A CCTV camera of up to 7 kg, with a 1/4-20 UNC thread underneath, is screwed to this part and tilted by hand from level to at least 80°. With the pan axis as x = 0, the part pivots at x = 44 on two M6 screws that clamp it to a bracket's ears; those ears are 61.2 mm apart outside and reach 10 mm above the pivot, and a parked cable plug lies between them, up to 6 mm above the pivot. The camera must balance over the pan axis, so its mounting point has to shift by at least 30 mm along x; 20,000 a year, used indoors and always visible.

Balance first: three 6.5 mm holes in line, 18 mm apart, at x = −12, 6 and 24. They shift the camera by 36 mm, and within that range it is never more than 9 mm off.

Strength next. I use the same idea as any shallow tray: a 2 mm DC01 sheet with its sides bent down, stamped in a progressive die and powder coated. The sides start at x = 1.5 and deepen towards the pivot, so they stiffen the plate where it carries most. The hole at −12 lies 13.5 mm beyond them on flat sheet, which sees 69 × 13.5 / (60 × 2² / 6) = 23 MPa, well below yield while the plate is level. For that alone 1.2 mm would do, but near upright it would be too weak: the weight then hangs beside the plate, and a camera on a short foot bends this sheet with the height of its centre as the lever. At 50 mm, 1.2 mm sheet would see 69 × 50 / (60 × 1.2² / 6) = 240 MPa, and DC01 may yield from 140 MPa. The 2 mm sheet sees 69 × 50 / (60 × 2² / 6) = 86 MPa.

The sides go outside the bracket's ears, so the screw heads can be reached with the camera in place. The camera face is 12.3 mm above the pivot; less the sheet, that clears the tops of the bracket's ears by 0.3 mm and the cable plug by over 4 mm. In the bends it does not do: their 0.8 mm inside radius leaves the ears' outer corners only 0.02 mm, less than one coat of powder, so they would rub. I therefore ask the bracket's designer to break those edges of its ears by 0.4 mm, along the top and down the back, where the bends pass as the plate tilts; that leaves 0.19 mm before coating. The free end is rounded, and the whole plate is 65.6 mm wide and 97 mm long.

CAD program (FreeCAD, mm):

```python
"""Camera plate. Lies on its camera face."""

from math import acos, atan2, cos, hypot, radians, sin, sqrt, tan
import FreeCAD as App
import Part
from FreeCAD import Vector

SHEET, BEND_R = 2, 0.8  # thick enough for a camera that hangs beside the upright plate
BEND_OUT = SHEET + BEND_R
PIVOT_X = 44
PIVOT_HOLE = 6.4
FACE_H = 12.3  # the camera face above the pivot
PLATE_W = 65.6  # 61.6 inside, over the bracket's ears
NOSE_X, NOSE_R = -10, 31.2
EAR_X, EAR_R, EAR_SLOPE, CORNER_R = 1.5, 11.5, 18, 1
CAMERA_HOLE, CAMERA_HOLE_X, CAMERA_PITCH = 6.5, 6, 18  # for a 1/4-20 UNC camera screw


def row_of(count, pitch):
    return [(i - (count - 1) / 2) * pitch for i in range(count)]


def mirrored(corners):
    """The other half of an outline that is symmetric about x."""
    return [(x, -y) for x, y in reversed(corners)]


def rounded(corners):
    """A face in the XZ plane, its outline through corners (x, z) or (x, z, radius)."""
    points = [Vector(c[0], 0, c[1]) for c in corners]
    edges = []
    ends = []
    for i, corner in enumerate(corners):
        p = points[i]
        if len(corner) == 3:
            radius = corner[2]
            before = (points[i - 1] - p).normalize()
            after = (points[(i + 1) % len(points)] - p).normalize()
            half = before.getAngle(after) / 2
            reach = radius / tan(half)
            middle = p + (before + after).normalize() * (radius / sin(half) - radius)
            ends.append((p + before * reach, middle, p + after * reach))
        else:
            ends.append((p, None, p))
    for i, (start, middle, end) in enumerate(ends):
        edges.append(Part.LineSegment(ends[i - 1][2], start).toShape())
        if middle is not None:
            edges.append(Part.Arc(start, middle, end).toShape())
    return Part.Face(Part.Wire(edges))


def upper_ear():
    """The camera plate's ear as (x, depth below the camera face)."""
    depth = lambda x: FACE_H + EAR_R / cos(radians(EAR_SLOPE)) + (x - PIVOT_X) * tan(radians(EAR_SLOPE))
    back = PIVOT_X + EAR_R
    return [(EAR_X, BEND_OUT), (EAR_X, depth(EAR_X), CORNER_R), (back, depth(back), EAR_R), (back, BEND_OUT)]


def nose():
    """Where the camera plate's round end turns into a tangent, and where that meets the root of the ear's bend."""
    root = (EAR_X - NOSE_X, PLATE_W / 2 - BEND_OUT)
    lean = atan2(root[1], root[0]) + acos(NOSE_R / hypot(*root))
    return [(NOSE_X + NOSE_R * cos(lean), NOSE_R * sin(lean)), (EAR_X, root[1])]


def bent_ears(outline, width, pivot_h, hole):
    """Two ears, bent up from a sheet that lies on z = 0."""
    front, back = outline[0][0], outline[-1][0]
    root = width / 2 - BEND_OUT

    def bend_arc(radius):
        d = radius / sqrt(2)
        return Part.Arc(
            Vector(front, root, BEND_OUT - radius),
            Vector(front, root + d, BEND_OUT - d),
            Vector(front, root + radius, BEND_OUT),
        ).toShape()

    profile = Part.Wire([
        bend_arc(BEND_OUT),
        Part.LineSegment(Vector(front, root + BEND_OUT, BEND_OUT), Vector(front, root + BEND_R, BEND_OUT)).toShape(),
        bend_arc(BEND_R),
        Part.LineSegment(Vector(front, root, SHEET), Vector(front, root, 0)).toShape(),
    ])
    bend = Part.Face(profile).extrude(Vector(back - front, 0, 0))

    side = rounded(outline).translated(Vector(0, width / 2, 0)).extrude(Vector(0, -SHEET, 0))
    side = side.cut(Part.makeCylinder(hole / 2, SHEET, Vector(PIVOT_X, width / 2, pivot_h), Vector(0, -1, 0)))

    ear = bend.fuse(side)
    return [ear, ear.mirror(Vector(0, 0, 0), Vector(0, 1, 0))]


CAMERA_HOLES = [(CAMERA_HOLE_X + x, 0, CAMERA_HOLE) for x in row_of(3, CAMERA_PITCH)]

flat = PLATE_W / 2 - BEND_OUT
corners = [*nose(), (PIVOT_X + EAR_R, flat), (PIVOT_X + EAR_R, -flat), *mirrored(nose())]
points = [Vector(x, y, 0) for x, y in corners]
round_end = Part.Arc(points[-1], Vector(NOSE_X - NOSE_R, 0, 0), points[0]).toShape()
outline = Part.Wire(Part.makePolygon(points).Edges + [round_end])
plate = Part.Face(outline).extrude(Vector(0, 0, SHEET))
for x, y, d in CAMERA_HOLES:
    plate = plate.cut(Part.makeCylinder(d / 2, SHEET, Vector(x, y, 0)))
plate = plate.multiFuse(bent_ears(upper_ear(), PLATE_W, FACE_H, PIVOT_HOLE))

result = plate.removeSplitter()
Part.show(result)
```
